A dial on a toe exerciser sets how far the toe swings. An index pin locks it, and the user presses this part in the dial's centre to withdraw the pin. Datum: the dial's rear face, with heights toward the user.

- The dial has a well of 14.2 mm diameter from its face, at 9 mm, down to a floor at 1.2. From there a 5 mm bore runs through to -6.6.
- The pin sits on an arm, 12 mm off the axis. At rest the arm lies against the bore's rear end; an M2.5 x 6 screw through its 1.21 mm thickness must fasten it to this part.
- The pin reaches 1.6 mm into the dial. The screw's head has 2.4 mm of free room behind it.
- A coil spring, 8.4 mm outside and 7.2 inside, stands on the well's floor and returns the part. It is 6 mm long at rest.
- An accidental knock must not release the dial.
- 200 a year, for ten years of wiping and handling.

The stroke has to be over 1.6 mm to free the pin and under 2.4 to keep the arm's screw off the parts behind. I set it at 2 mm, with a solid stop rather than the spring's coils. A 6.4 mm shoulder under the head ends 2 mm above the well's floor at rest, and it also centres the spring.

The head is 14 mm across and 1.4 thick. Its underside sits at 7.2 mm, which gives the spring its 6 mm, and its top lies 0.4 mm below the dial's face, so a flat knock can't press it.

The stem is 4.92 mm in the 5 mm bore and is guided over 7.8 mm, because the pin pulls off centre. It ends flush with the bore, where the arm is clamped. The M2.5 thread is 6 mm deep; the screw uses 4.8. All of it is round, so it is turned in one piece from stainless 303, then passivated.

The model, in FreeCAD:

```python
"""Button. Origin under its head."""

import FreeCAD as App
import Part
from FreeCAD import Vector

DIAL_SPIGOT_L = 6.6
BUTTON_D = 14
BUTTON_T = 1.4
BUTTON_UNDER = 7.2
BUTTON_TRAVEL = 2
BUTTON_FLOOR = 1.2
BUTTON_STEM_D, BUTTON_STOP_D, BUTTON_THREAD = 5, 6.4, 6
RUN = 0.04  # running clearance, taken off the shaft
DOWN = Vector(0, 0, -1)


def rims(part, z):
    """The round edges that lie at height z."""
    return [e for e in part.Edges if isinstance(e.Curve, Part.Circle) and abs(e.CenterOfMass.z - z) < 0.001]


def drilled(d, depth):
    """A blind hole down from z = 0 that ends in the drill's point."""
    hole = Part.makeCylinder(d / 2, depth, Vector(0, 0, 0), DOWN)
    point = Part.makeCone(d / 2, 0, 0.3 * d, Vector(0, 0, -depth), DOWN)
    return hole.fuse(point).removeSplitter()


def tapped(d, pitch, depth):
    """A blind thread down from z = 0, drilled three pitches deeper."""
    hole = Part.makeCylinder(d / 2, depth, Vector(0, 0, 0), DOWN)
    return hole.fuse(drilled(d - pitch, depth + 3 * pitch)).removeSplitter()


BUTTON_STEM_L = BUTTON_UNDER + DIAL_SPIGOT_L

head = Part.makeCylinder(BUTTON_D / 2, BUTTON_T)
stop = Part.makeCylinder(BUTTON_STOP_D / 2, BUTTON_UNDER - BUTTON_FLOOR - BUTTON_TRAVEL, Vector(0, 0, 0), DOWN)
stem = Part.makeCylinder((BUTTON_STEM_D - 2 * RUN) / 2, BUTTON_STEM_L, Vector(0, 0, 0), DOWN)
button = head.multiFuse([stop, stem]).removeSplitter()
button = button.makeFillet(0.5, rims(button, BUTTON_T))
button = button.makeChamfer(0.3, rims(button, -BUTTON_STEM_L))

thread = tapped(2.5, 0.45, BUTTON_THREAD)
thread.rotate(Vector(0, 0, 0), Vector(1, 0, 0), 180)
thread.translate(Vector(0, 0, -BUTTON_STEM_L))
button = button.cut(thread)

result = button
Part.show(result)
```
